A drag chain 170 mm wide brings hoses and cables to a moving arm, and its lower run needs something to lie on. Two level brackets carry it, 1,500 mm apart between their middles, each 60 mm wide with two M5 threads 120 mm apart across the run. The chain's fixed end sits 60 mm inside the right bracket's middle, on four M6 screws at 30 x 140 mm. Chain and filled hoses weigh about 10 kg a metre, roll back and forth every 6 s and must not wander sideways. One goes into each of 40 machines a year, in a dry cabinet.

The long gap between the brackets settles the shape. A flat 3 mm strip, 190 mm wide, would sag over 100 mm under the chain and its own weight. With both long edges bent up to 50 mm, the section's second moment of area rises from about 430 to 170,000 mm⁴ and the sag falls to about 0.3 mm.

The same flanges guide the chain. Between the bends 178 mm is flat, so a 170 mm chain lies level and has 4 mm of play on each side. The ends stay open, which lets hoses run in and out and saves two bends.

The trough is 1,640 mm long: it ends flush with the right bracket and reaches 80 mm past the left one. Four 5.5 mm holes match the brackets, and four 6.6 mm holes hold the chain's fixed end.

DC01 sheet is laser-cut, bent twice and powder coated.

The model, in OpenSCAD:

```openscad
// Chain trough, drawn upside down: its underside lies on z = 0 and the flanges point to -Z.
// X runs from the middle of its length toward the right bracket.

$fn = 96;
eps = 0.01;

clear_5 = 5.5;
clear_6 = 6.6;
trough_x = [440, 2080];
trough_w = 190;
trough_h = 50;
trough_t = 3;
trough_arm_xs = [550, 2050];
chain_xs = [1990, 1130];
chain_screws = [for (x = [-15, 15], y = [-70, 70]) [x, y]];

trough_mid = (trough_x[0] + trough_x[1]) / 2;

module drill(d, deep, spots) {
    for (p = spots)
        translate([p[0], p[1], -deep - eps])
            cylinder(d = d, h = deep + 2 * eps);
}

// A w x h rectangle hanging from y = 0, with its top corners rounded.
module round_top(w, h, r) {
    hull() {
        for (side = [-1, 1])
            translate([side * (w / 2 - r), -r])
                circle(r);
        translate([-w / 2, -h])
            square([w, h - r]);
    }
}

// A sheet of w x h overall with its face on z = 0 and a flange of depth lip
// on both long edges, bent with an inner radius of one thickness.
module tray(w, h, t, lip) {
    rotate([90, 0, 90])
        linear_extrude(height = w, center = true)
            difference() {
                round_top(h, lip, 2 * t);
                translate([0, -t])
                    round_top(h - 2 * t, lip - t + eps, t);
            }
}

difference() {
    tray(trough_x[1] - trough_x[0], trough_w, trough_t, trough_h);
    drill(clear_5, trough_t, [for (x = trough_arm_xs, y = [-60, 60]) [x - trough_mid, y]]);
    drill(clear_6, trough_t, [for (s = chain_screws) s + [chain_xs[0] - trough_mid, 0]]);
}
```
